A robot's next link is fixed to its joint drive by this hub, which must pass on 204 N m at peak. Let z = 0 be the face of the drive's output flange, z outward. Ten M5 screws come through that flange on a 33 mm circle from 18° on, beside a 3 mm spring pin 18.5 mm from the axis at 180°. Wires come out of a 17 mm collar, 1.2 mm high, in the middle, and must be tied close by. The fixed housing behind is Ø93, with screw heads up to z = −1. The link's neck is bored 107 mm, spans z = −32 to −19, and has sixteen holes for M4 screws at z = −25.5, at ±12, 25, 38 and 58° from ±x, and a slot for a 2.5 mm pin at −72°, z = −29.5. A fixed rib ends at z = −33.3. Two go into each arm, 800 a year.

The link's neck lies behind the flange face, round the fixed housing. The hub is therefore a bell: a disc 8.5 mm thick, with a skirt that reaches back over the housing with 0.5 mm of air all round. It is turned, with the holes drilled afterwards.

The M5 threads settle the material. By friction at 0.15 the peak asks 204 / (10 × 0.0165 × 0.15) = 8.2 kN of each screw, so I take 7075-T6 and let the thread run through all 8.5 mm.

The skirt's spigot is 106.92 mm, and its wall of 6.5 mm is tapped right through for the M4 screws. A collar of 110 mm at its end stops the neck, and itself stops 0.3 mm short of the fixed rib. A reamed hole takes the pin that sets the link's angle. Beside the middle bore an M2.5 thread holds a bracket for the wires.

The model, in FreeCAD:

```python
"""Output hub 25. A bell that reaches back over the fixed housing to the neck of the next link, which is screwed to it.
The face of the output flange, z = 0 in the brief, lies at z = 54 here."""

import math
import FreeCAD as App
import Part
from FreeCAD import Vector

BAND_W = 35
SEAM = 0.3
NECK_L = 13
NECK_SCREW_Z = 6.5
COLLAR_T = 1
CLOCK_PIN = 2.5
NECK_PLAY = 0.08
LEAD_IN = 0.4
BRACKET_R = 14.5

spigot_d, spigot_screw, spigot_angles, pin_angle = 107, 4, (12, 25, 38, 58), 72
nose_d = 93
boss_d, out_pcd, out_count, out_screw = 42, 33, 10, 5
dowel_d = 3
tube = 15
hub_z, hub_t = 54, 8.5
hub_top = hub_z + hub_t


def polar(r, angle, z=0):
    return Vector(r * math.cos(math.radians(angle)), r * math.sin(math.radians(angle)), z)


def bolt_circle(pcd, count, z, start=0):
    return [polar(pcd / 2, start + 360 * k / count, z) for k in range(count)]


def radial_ring(quarter):
    """The angles of one quarter, mirrored all round."""
    return sorted({(half + side * a) % 360 for a in quarter for side in (1, -1) for half in (0, 180)})


def half_section(*corners):
    """The sketch of a turned piece, from corners (diameter, z) or (diameter, z, chamfer)."""
    spots, points = [Vector(c[0] / 2, 0, c[1]) for c in corners], []
    for k, (corner, spot) in enumerate(zip(corners, spots)):
        beside = (spots[k - 1], spots[(k + 1) % len(spots)])
        points += [spot + (other - spot).normalize() * corner[2] for other in beside] if len(corner) > 2 else [spot]
    return Part.Face(Part.makePolygon(points + points[:1]))


def axial_hole(d, at):
    return Part.makeCylinder(d / 2, hub_t, at, Vector(0, 0, -1))


def radial_hole(d, angle, z):
    wall = (spigot_d - nose_d) / 2
    return Part.makeCylinder(d / 2, wall, polar(spigot_d / 2, angle, z), polar(-1, angle))


spigot, stop = spigot_d - NECK_PLAY, BAND_W - NECK_L
profile = half_section((nose_d + 1, hub_z), (nose_d + 1, stop - COLLAR_T, SEAM), (spigot_d + 3, stop - COLLAR_T), (spigot_d + 3, stop), (spigot, stop),
                       (spigot, BAND_W + 1), (spigot_d - 4, BAND_W + 5), (spigot_d - 4, hub_top, 3),
                       (tube + 2, hub_top, LEAD_IN), (tube + 2, hub_z, SEAM))
hub = profile.revolve(Vector(0, 0, 0), Vector(0, 0, 1), 360)

holes = [axial_hole(out_screw, at) for at in bolt_circle(out_pcd, out_count, hub_top, 180 / out_count)]
# One spring pin between two screws clocks flexspline, race ring, flange and hub, and holds them together until the screws are in.
holes.append(axial_hole(dowel_d, Vector(1 - (boss_d - dowel_d) / 2, 0, hub_top)))
holes.append(axial_hole(2.5, Vector(BRACKET_R, 0, hub_top)))
holes += [radial_hole(spigot_screw, angle, BAND_W - NECK_SCREW_Z) for angle in radial_ring(spigot_angles)]
# the neck on a drive's output is the housing's neck turned end for end
holes.append(radial_hole(CLOCK_PIN, -pin_angle, BAND_W - (NECK_L - CLOCK_PIN)))

result = hub.cut(holes)
Part.show(result)
```
